Finished parts and media drop from a bowl's spout into a tray, which passes them to a screening deck. This is the tray's bottom and back. Datum: y = 0 at the inner face of the trough's end plate, +y toward the bowl; z from the floor.

- The tray's side plates stand with inner faces at x = ±237, from y -22 to 266.
- The end plate's upper edge supports the part at z 474.5, from y 0 to 3.
- Two upright gussets of 3 mm sheet, welded to the end plate, prop the floor from below at x = ±120, from y 15 to 200.
- The deck's top is at z 467 and ends at y -9. The load must land on it.
- The spout passes over the back. It is 420 mm wide, with an underside of 600 mm radius whose lowest point is at z 550. Keep 15 mm clear at rest.
- Load 35 kg, shaken at 2.7 g.
- A 4 mm protective coat follows, 2 mm round free edges.
- Yearly need: 60.

One sheet can be both floor and back, which leaves no seam across the corner where the load lands. I use 3 mm S235, laser cut and folded once.

The floor is 474 mm wide, to fit between the sides, and falls 4 degrees toward the deck. It starts at y -20, so it overlaps the deck's end by 11 mm. Its underside there is 6 mm above the deck.

The back stands at y 266. Its upper edge is an arc of 598 mm radius, from z 529 in the middle to 578 at the sides. It follows the spout's underside: with 2 mm of coat on the edge, 19 mm stays free in the middle and about 17.5 mm at the spout's edges. A straight edge at the same clearance would have to stay at the middle's height and would lose up to 49 mm of back at the corners.

The part in OpenSCAD (millimetres):

```openscad
// Tray floor. x and z are the brief's; y is the brief's plus 1300.

$fn = 96;

SHEET = 3;  // sheet of the box
BEND = 3;   // its inner bend radius
// sprayed polyurethane: on the faces, round the free edges, and its radius over the weld beads
LINING = 4;
WRAP = 2;
COVE = 8;
TRAY_X = 240;
TRAY_FROM = 1278;
TRAY_TO = 1566;
TRAY_Z = 473;
TRAY_SLOPE = 4;
SCOOP_END_Z = 578;
SCOOP_LOW_Z = 529;
WING_ROOT_Z = 596;
eps = 0.01;

// Points of an arc round a centre, from one angle to another.
function arc(centre, radius, from, to, steps = 24) =
    [for (k = [0 : steps])
        let (a = from + (to - from) * k / steps)
        centre + radius * [cos(a), sin(a)]];

// Height of the tray's floor, depth above its underside.
function tray_z(y, depth = 0) =
    TRAY_Z + (y - TRAY_FROM) * tan(TRAY_SLOPE) + depth / cos(TRAY_SLOPE);

// Section of the folded sheet: the sloping floor and the upright back.
module folded() {
    start = [TRAY_FROM + WRAP, tray_z(TRAY_FROM + WRAP)];
    bend_y = TRAY_TO - SHEET - BEND;
    bend = [bend_y, tray_z(bend_y, SHEET + BEND)];

    polygon(concat(
        [start],
        arc(bend, SHEET + BEND, TRAY_SLOPE - 90, 0),
        [[TRAY_TO, WING_ROOT_Z], [TRAY_TO - SHEET, WING_ROOT_Z]],
        arc(bend, BEND, 0, TRAY_SLOPE - 90),
        [start + SHEET * [-sin(TRAY_SLOPE), cos(TRAY_SLOPE)]]
    ));
}

// The round cut in the tray's back, which clears the bowl's spout.
module scoop() {
    rise = SCOOP_END_Z - SCOOP_LOW_Z;
    radius = (pow(TRAY_X - SHEET, 2) + pow(rise, 2)) / (2 * rise);
    translate([0, TRAY_TO + eps, SCOOP_LOW_Z + radius])
        rotate([90, 0, 0])
            cylinder(r = radius, h = SHEET + LINING + 2 * COVE + eps, $fn = 720);
}

difference() {
    rotate([90, 0, 90])
        linear_extrude(2 * (TRAY_X - SHEET), center = true)
            folded();
    scoop();
}
```
